Bottom half of a benchtop high-voltage instrument of about 4 kg. Datum: case centre at bench level; x right, y rear, z up, in mm.

- Upper half: 340 x 246 in plan, corners 17. Right of x 66 the front bulges to y -135.5. The seam is at z 91 and dips to 63 round the bulge.
- M4 case screws, driven from below: (±153, -107), meeting at z 91; (±110, 108), meeting at z 108.
- Steel chassis, underside z 16, with 2.9 screws at (-150, ±84), (45, 24), (110, 84), (140, -84), (-53.5, 46), (-53.5, 14), (-90, -7.5).
- Left wall: switch 36 x 24 at y -41.5, z 41; port opening 33 x 13.5 at y 34, z 36.
- Rear wall: inlet 27.4 x 31.4 at x -60, z 58.
- A spill spout, 7.2 across, ends at (117, -107.5, 56); its liquid must leave below.
- Power supply over (-76, -55) needs air, and driver access at y -82.5 and -27.5.
- Feet, 20 across: (±132, ±98).
- 1,000 a year; flame-retardant.

The shell has to carry the chassis, take openings in two walls and let a spill through without wetting the inside. Injection moulding in ABS V0 does this in one piece, and 1,000 a year pays for a tool with two slides, one for each pierced wall.

- Walls are 3 mm with 1 degree of draft.
- The four case posts are cored from below, so no thick plastic sinks. Their 9.4 mm bores pass the screw heads up to a 3 mm web at the top. A 2.2 mm rib ties each post to its wall.
- The spill chimney has the same form, but is open right through. Liquid drops to the bench inside its own tube.
- Eight bosses with 2.3 mm pilots hold the chassis 8 mm above the floor.
- A 3 mm high tongue along the seam locates the upper half.
- Twelve slots in the rear wall and six under the supply pass air. Two 9 mm holes admit the driver.
- Recesses 1 mm deep locate the feet.

CAD program (CadQuery, mm):

```python
"""Lower shell."""

import math
import cadquery as cq

WIDTH, DEPTH, CORNER = 340, 246, 17
WALL, DRAFT = 3, 1
BOTTOM = 5
SEAM = 91
NOSE = 12.5
NOSE_FROM = 24
NOSE_TO = 66
NOSE_SEAM, DIP_FROM, DIP_TO = 63, 18, 59
DIP_SIDE = -105  # the seam climbs again from here on the right wall
CHIN_R, CHIN_Z, CHIN_SINK = 28, 34.5, 0.3
EDGE_R = 2.5
LIP = 1.4
LIP_H = 3
LIP_PLAY = 0.3
FRONT_POST, REAR_POST = (153, -107, SEAM), (110, 108, 108)  # where the shells meet at the case screws
FOOT_X, FOOT_Y, FOOT_D, FOOT_H = 132, 98, 20, 6
VENTS, VENT_X, VENT_Z, VENT_PITCH, VENT_L, VENT_W = 12, 50, 58, 8, 30, 2.5
PILOT, BOSS = 2.3, 6.4  # for 2.9 tapping screws
ROCKER_Y = -41.5
ROCKER_Z = 41
ROCKER_CUT = (36, 24)
PORT_Y = 34
PORT_CUT = (33, 13.5)
PORT_AXIS = 6.3
INLET_X, INLET_Z, INLET_CUT = -60, 58, (27.4, 31.4)  # IEC 60320 C14 with fuse drawer
HOLDER_AT = (117, -7.5, 75)  # the spill spout's place is reckoned from here
FINE_DRAFT = 0.6
SPOUT_Y = -100
SPOUT_END = -19
PLATE_Z = 16
PLATE_SCREWS, FILM_SCREWS = [(-150, -84), (-150, 84)], [(45, 24), (110, 84), (140, -84)]
STANDOFF_H = 12
BOARD_T = 1.6
SUPPLY_AT = (-76, -55)
SUPPLY_HOLES = 55
TIES = [(-53.5, 46, 0), (-53.5, 14, 0), (-90, -7.5, 90)]
tan = lambda degrees: math.tan(math.radians(degrees))
BOARD_Z = PLATE_Z + STANDOFF_H
PORT_Z = BOARD_Z + BOARD_T + PORT_AXIS
FEET = [(i * FOOT_X, j * FOOT_Y) for i in (-1, 1) for j in (-1, 1)]
POSTS = [(side * x, y, z) for x, y, z in (FRONT_POST, REAR_POST) for side in (-1, 1)]
CHIMNEY = (HOLDER_AT[0], HOLDER_AT[1] + SPOUT_Y, HOLDER_AT[2] + SPOUT_END + 2)  # takes the spill spout, and is open to the bench
PLATE_BOSSES = [*PLATE_SCREWS, *FILM_SCREWS, *[tie[:2] for tie in TIES]]
SUPPLY_SCREWS = [(SUPPLY_AT[0], SUPPLY_AT[1] + side * SUPPLY_HOLES / 2) for side in (-1, 1)]


def cone(d, length, at, draft=DRAFT):
    """d across at its origin, widening toward -z."""
    return cq.Solid.makeCone(d / 2, d / 2 + length * tan(draft), length, cq.Vector(*at), cq.Vector(0, 0, -1))


def rim(inset, z, nose=NOSE):
    """The case in plan."""
    x, front, back, r = WIDTH / 2 - inset, inset - DEPTH / 2, DEPTH / 2 - inset, CORNER - inset
    run = NOSE_TO - NOSE_FROM
    turn, swing = 2 * math.atan(nose / run), (run**2 + nose**2) / (4 * nose)
    middle = (NOSE_FROM + (swing + inset) * math.sin(turn), -DEPTH / 2 - swing + (swing + inset) * math.cos(turn))
    return (
        cq.Workplane("XY", origin=(0, 0, z))
        .moveTo(r - x, front)
        .lineTo(NOSE_FROM, front)
        .tangentArcPoint(middle, relative=False)
        .tangentArcPoint((NOSE_TO, front - nose), relative=False)
        .lineTo(x - r, front - nose)
        .tangentArcPoint((x, front - nose + r), relative=False)
        .lineTo(x, back - r)
        .tangentArcPoint((x - r, back), relative=False)
        .lineTo(r - x, back)
        .tangentArcPoint((-x, back - r), relative=False)
        .lineTo(-x, front + r)
        .tangentArcPoint((r - x, front), relative=False)
        .close()
    )


def below_seam(lift):
    """All that lies under the seam, which dips round the nose."""
    high, low, far = SEAM + lift, NOSE_SEAM + lift, WIDTH

    def under(plane, a, b, way):
        return (
            cq.Workplane(plane)
            .moveTo(-way * far, high)
            .lineTo(a, high)
            .tangentArcPoint(((a + b) / 2, (high + low) / 2), relative=False)
            .tangentArcPoint((b, low), relative=False)
            .lineTo(way * far, low)
            .lineTo(way * far, -far)
            .lineTo(-way * far, -far)
            .close()
            .extrude(far, both=True)
        )

    return under("XZ", DIP_FROM, DIP_TO, 1).union(under("YZ", DIP_SIDE + DIP_TO - DIP_FROM, DIP_SIDE, -1))


def lower_hull(inset):
    """The lower shell's outside, or the room that lies inset within it."""
    high, floor = SEAM + 2 * LIP_H, BOTTOM + inset
    edge = inset - (high - SEAM) * tan(DRAFT)
    corner = (WIDTH / 2 - CORNER, CORNER - DEPTH / 2, CHIN_Z)
    chin_plane = cq.Plane(origin=corner, xDir=(0, -1, 0), normal=(-1, 0, 0))
    chin_x = CORNER - (SEAM - CHIN_Z) * tan(DRAFT) - CHIN_SINK + CHIN_R
    nose = (
        rim(edge, high, nose=NOSE + 2 * (SEAM - NOSE_SEAM) * tan(DRAFT))
        .extrude(CHIN_Z - high, taper=DRAFT)
        .cut(cq.Workplane(chin_plane).moveTo(chin_x, 0).circle(CHIN_R + inset).extrude(WIDTH))
        .cut(cq.Workplane(chin_plane).moveTo(chin_x, 0).circle(CHIN_R + inset).revolve(90, (0, 0, 0), (0, 1, 0)))
        .intersect(cq.Workplane("XY", origin=(0, corner[1] - DEPTH, 0)).box(WIDTH, DEPTH, 2 * SEAM, centered=False))
    )
    outline = cq.Sketch().rect(WIDTH - 2 * edge, DEPTH - 2 * edge).vertices().fillet(CORNER - edge).reset()
    return (
        cq.Workplane("XY", origin=(0, 0, high))
        .placeSketch(outline)
        .extrude(floor - high, taper=DRAFT)
        .faces("<Z")
        .edges()
        .fillet(1.5 if inset else EDGE_R)
        .union(nose)
    )


def post_rib(root, turn, height):
    """A rib from a post to its wall, which thins as it runs height up from its root."""
    return (
        cq.Workplane("XY", origin=root)
        .transformed(rotate=(0, 0, turn))
        .moveTo(3 + CORNER / 2, 0)
        .rect(CORNER, 2.2)
        .extrude(height, taper=FINE_DRAFT)
    )


def side_windows():
    return (
        cq.Workplane("YZ", origin=(-WIDTH / 2, 0, 0))
        .moveTo(ROCKER_Y, ROCKER_Z)
        .rect(ROCKER_CUT[0] + 0.3, ROCKER_CUT[1] + 0.3)
        .moveTo(PORT_Y, PORT_Z)
        .rect(*PORT_CUT)
        .extrude(2 * WALL, both=True)
    )


def rear_windows():
    return (
        cq.Workplane("XZ", origin=(0, DEPTH / 2, 0))
        .moveTo(INLET_X, INLET_Z)
        .rect(INLET_CUT[0] + 0.3, INLET_CUT[1] + 0.3)
        .center(VENT_X, VENT_Z)
        .rarray(VENT_PITCH, 1, VENTS, 1)
        .slot2D(VENT_L, VENT_W, 90)
        .extrude(2 * WALL, both=True)
    )


def make_lower_shell():
    floor = BOTTOM + WALL
    shell = (
        lower_hull(0)
        .intersect(below_seam(0))
        .union(lower_hull(LIP + LIP_PLAY).intersect(below_seam(LIP_H)))
        .cut(lower_hull(WALL))
        .cut(side_windows())
        .cut(rear_windows())
    )
    room = lower_hull(WALL / 2)
    for (x, y, _), turn in zip(POSTS, (180, 0, 90, 90)):
        shell = shell.union(post_rib((x, y, floor - 1), turn, 50).intersect(room))
    for x, y, z in (*POSTS, CHIMNEY):
        hole_r = 2.25 if (x, y, z) in POSTS else 4.7
        shell = (
            shell.union(cone(13.6, z - floor + 1, (x, y, z), FINE_DRAFT))
            .cut(cq.Workplane("XY", origin=(x, y, z)).circle(hole_r).extrude(-WALL))
            .cut(cone(9.4, z, (x, y, z - WALL), FINE_DRAFT))
        )
    for x, y in PLATE_BOSSES:
        shell = shell.union(cone(BOSS, PLATE_Z - floor + 1, (x, y, PLATE_Z)))
    shell = shell.cut(
        cq.Workplane("XY", origin=(0, 0, PLATE_Z))
        .pushPoints(PLATE_BOSSES)
        .circle(PILOT / 2)
        .extrude(-(PLATE_Z - floor + 0.9))
    )
    for x, y in FEET:
        shell = shell.cut(cone(FOOT_D + 0.5, FOOT_H, (x, y, FOOT_H)))
    return shell.cut(
        cq.Workplane("XY", origin=(0, 0, BOTTOM))
        .pushPoints(SUPPLY_SCREWS)
        .circle(4.5)  # lets a driver through
        .center(*SUPPLY_AT)
        .rarray(VENT_PITCH, 1, VENTS // 2, 1)
        .slot2D(VENT_L, VENT_W, 90)
        .extrude(WALL)
    )


result = make_lower_shell()
```
